A plate gripper's jaws slide on two ground rods of 4 mm. The pads grip far out to one side: their force of 30 N and the drive's pull are 67 mm apart, which tries to cock the jaw. Each jaw is only 12 mm thick along the rods. We want a guide in each jaw, on each rod, that carries two dry-running bushes, 4 × 5.5 × 4 mm, well apart.

Measured from the jaw's inner face, beyond which nothing may stand, there are 23 mm along the rod before the gripper's wall when the jaw is fully open. On the way the guide passes a gear; that leaves a radius of 4.3 mm round the rod's axis.

The gripper works over open samples, so nothing may flake or rust. Four guides per gripper, 200 a year.

The bushes should stand as far apart as the room allows. A sleeve 22 mm long, flush with the jaw's inner face, leaves 1 mm to the wall. With a bush in either end their centres are 18 mm apart.

The couple is 30 × 67 = 2,010 N mm. Over 18 mm that is 112 N, shared by two rods: 56 N on each bush. Bushes within the jaw's own 12 mm would be 8 mm apart and see 126 N, with friction to match.

Outside diameter is 7 mm, which passes the gear with 0.8 mm to spare. The bore is 5.5 mm right through, so one drilling and reaming aligns both bushes. That leaves a wall of 0.75 mm, which steel stands when the sleeve is pressed into the jaw and the bushes into the sleeve.

I turn it from 303 stainless bar: it cuts freely and needs no coating that could flake. The outer edges have 0.3 mm chamfers to start the press fit.

The part in FreeCAD (millimetres):

```python
"""Jaw sleeve. Flush with the jaw's inner face, it holds two bushes far apart, so that the pads' lever doesn't cock the jaw on its rods.
Built about its middle, z along the rod: the jaw's inner face lies 11 from the origin, at either end, as both are alike."""

import FreeCAD as App
import Part
from FreeCAD import Vector

SLEEVE_D, SLEEVE_L, JAW_BUSH = 7, 22, (5.5, 4)  # a jaw's guide on each rod; outside and length of the bush in each of its ends
CHAMFER = 0.3

bore, outside, end = JAW_BUSH[0] / 2, SLEEVE_D / 2, SLEEVE_L / 2

# A lathe section through (radius, z)
section = [
    (bore, -end),
    (outside - CHAMFER, -end),
    (outside, -end + CHAMFER),
    (outside, end - CHAMFER),
    (outside - CHAMFER, end),
    (bore, end),
]
points = [Vector(r, 0, z) for r, z in section]
profile = Part.Face(Part.makePolygon(points + points[:1]))
sleeve = profile.revolve(Vector(0, 0, 0), Vector(0, 0, 1), 360)

result = sleeve
Part.show(result)
```
